Design the bearer that holds up the sheet-metal floor of a benchtop machine. Three go into each frame, 600 a year, and one design should suit all three places.

It spans 430 mm between the front and rear rails of a welded frame. The rails are 35 mm high, and the floor's underside lies level with their tops. Measured from the front rail's inner face, M6 screws come down through the floor at 25 and 395 mm. On two of the bearers, the stands of a heavy vacuum chamber are screwed down at 75 and 225 mm as well. All screws lie on the bearer's centre line.

Cooling fans draw air through the floor, and their frames begin 23 mm from that line.

The loaded machine weighs up to 93 kg. Take half of it, 456 N, on one bearer near mid-length. The room is dry, at about 20 °C.

The bearer is a piece of 25 × 35 mm steel tube with a 2 mm wall, sawn to 430 mm. At 35 mm high it is level with the rails. At 25 mm wide it stays 10.5 mm clear of the fan frames, seen from above.

No spanner reaches a nut inside a closed tube. The upper wall therefore has 9 mm holes for M6 rivet nuts, at 25, 75, 225 and 395 mm from the front. Every bearer gets all four, so any piece fits any place; the floor covers the two that stay empty.

The hole at 225 mm is the weakest section, with a modulus of about 1,600 mm³. With the load there, bending is 456 × 225 × 205 / 430 / 1,600 = 31 MPa, well under the yield of 235 MPa.

A 3 mm hole in the underside lets water drain when the frame is washed for coating.

The model, in build123d:

```python
"""Floor bearer. The origin is the middle of the tube; the front is toward -y, and z points up.

The lengths in _YS count from the frame's front face, 25 mm ahead of the front rail's inner face.
"""

from build123d import *

DEPTH = 480
MID_Y = DEPTH / 2
POST = 25
RAIL_H = 35
TUBE_WALL = 2
TUBE_R = 2.5
OPEN_D = DEPTH - 2 * POST
WELD_VENT_D, RIVET_NUT_D = 3, 9
FLOOR_SCREW_YS = (50, 420)
BAR_YS = (64, 286)
STAND_HOLE = 18
STAND_YS = (BAR_YS[0] + STAND_HOLE, BAR_YS[1] - STAND_HOLE)
STAND_SCREW_YS = (STAND_YS[0] + STAND_HOLE, STAND_YS[1] - STAND_HOLE)
CUT = Mode.SUBTRACT


def plane_at(start, end, axis):
    low, high = sorted((start, end))
    return {"X": Plane.YZ.offset(low), "Y": Plane.XZ.offset(-high), "Z": Plane.XY.offset(low)}[axis]


def along(sketch, start, end, axis="Z", mode=Mode.ADD):
    plane = plane_at(start, end, axis)
    extrude(plane * sketch, amount=abs(end - start), dir=plane.z_dir, mode=mode)


def rod(d, start, end, at=((0, 0),), axis="Z", mode=Mode.ADD):
    with Locations(plane_at(start, end, axis)), Locations(*at):
        Cylinder(d / 2, abs(end - start), align=(Align.CENTER, Align.CENTER, Align.MIN), mode=mode)


def hole(d, start, end, at=((0, 0),), axis="Z"):
    rod(d, start, end, at, axis, CUT)


def slab(w, h, start, end, r=0, at=((0, 0),), axis="Z", mode=Mode.ADD):
    with BuildSketch() as outline, Locations(*at):
        RectangleRounded(w, h, r) if r else Rectangle(w, h)
    along(outline.sketch, start, end, axis, mode)


def pocket(w, h, start, end, r=0, at=((0, 0),), axis="Z"):
    slab(w, h, start, end, r, at, axis, CUT)


def box_tube(w, h, start, end, axis):
    slab(w, h, start, end, TUBE_R, axis=axis)
    pocket(w - 2 * TUBE_WALL, h - 2 * TUBE_WALL, start, end, TUBE_R - TUBE_WALL, axis=axis)


with BuildPart() as part:
    box_tube(POST, RAIL_H, -OPEN_D / 2, OPEN_D / 2, "Y")
    hole(RIVET_NUT_D, 0, RAIL_H, [(0, y - MID_Y) for y in FLOOR_SCREW_YS + STAND_SCREW_YS])
    hole(WELD_VENT_D, -RAIL_H, 0)

result = part.part
```
